When a valve actuator pulls its stem upward, the reaction pushes a ball bearing down out of its housing with up to 4,500 N, and this cap has to hold it. The bearing's outer ring, 42 mm across, lies flush with the housing's lower face, our datum; its inner ring, 27 mm across, turns and must stay free, as must the 16 mm spindle that passes through on the same axis. The housing offers four M4 threads on a radius of 26.5 mm, at 65, 115, 245 and 295°. Below, a rubber bellows with a mouth of 37.8 mm bore and 7 mm length is to be stretched onto the cap and stay there while it folds. The place is a damp plant room, and 3,000 caps are needed each year.

All faces are round, so I turn the cap from 6061-T6 tube and drill its four 4.5 mm holes in a jig. The alloy stands damp air without paint.

A 35 mm bore clears the turning inner ring by 4 mm all round and leaves a land 3.5 mm wide under the outer ring. The flange is 62 mm across and 5 mm thick.

A collar, 39 mm across and 8 mm high, stretches the bellows' mouth by 3%, and its end is chamfered so that the rubber slides on. The collar also stiffens the cap, which bends between two pairs of screws 48 mm apart. At 4,500 N the moment in the middle is 2,250 N × 11.8 mm; flange and collar together have 167 mm³ there, so the stress is about 160 N/mm² against a yield of some 240. Each screw carries 1,125 N.

The model, in build123d:

```python
"""Bearing cap. Carries the lower bearing when the nut pulls the stem up; the bellows sits on its collar."""

import math
from build123d import *

def polar(radius, degrees, centre=(0, 0)):
    return centre[0] + radius * math.cos(math.radians(degrees)), centre[1] + radius * math.sin(math.radians(degrees))


SHOULDER_D = 35
CAP_D, CAP_T, CAP_COLLAR_D, CAP_COLLAR_H = 62, 5, 39, 8
CAP_SCREWS = [polar(26.5, a) for a in (65, 115, 245, 295)]


def outline(points):
    """A face through the corners (x, y), or (x, y, radius) where one is rounded."""
    with BuildSketch() as face:
        with BuildLine():
            Polyline([p[:2] for p in points], close=True)
        make_face()
        for x, y, radius in (p for p in points if len(p) == 3):
            fillet(face.vertices().sort_by_distance((x, y, 0))[0], radius)
    return face.sketch


def turned(points):
    """The solid of revolution about z of a profile (radius, z)."""
    with BuildPart() as part:
        with BuildSketch(Plane.XZ):
            add(outline(points))
        revolve(axis=Axis.Z)
    return part.part


bore, collar, end = SHOULDER_D / 2, CAP_COLLAR_D / 2, -CAP_T - CAP_COLLAR_H
with BuildPart() as cap:
    add(turned([(bore, 0), (CAP_D / 2, 0), (CAP_D / 2, 1 - CAP_T), (CAP_D / 2 - 1, -CAP_T), (collar, -CAP_T), (collar, end + 0.5), (collar - 0.5, end), (bore, end)]))
    with Locations(*CAP_SCREWS):
        Hole(2.25)

result = cap.part
```
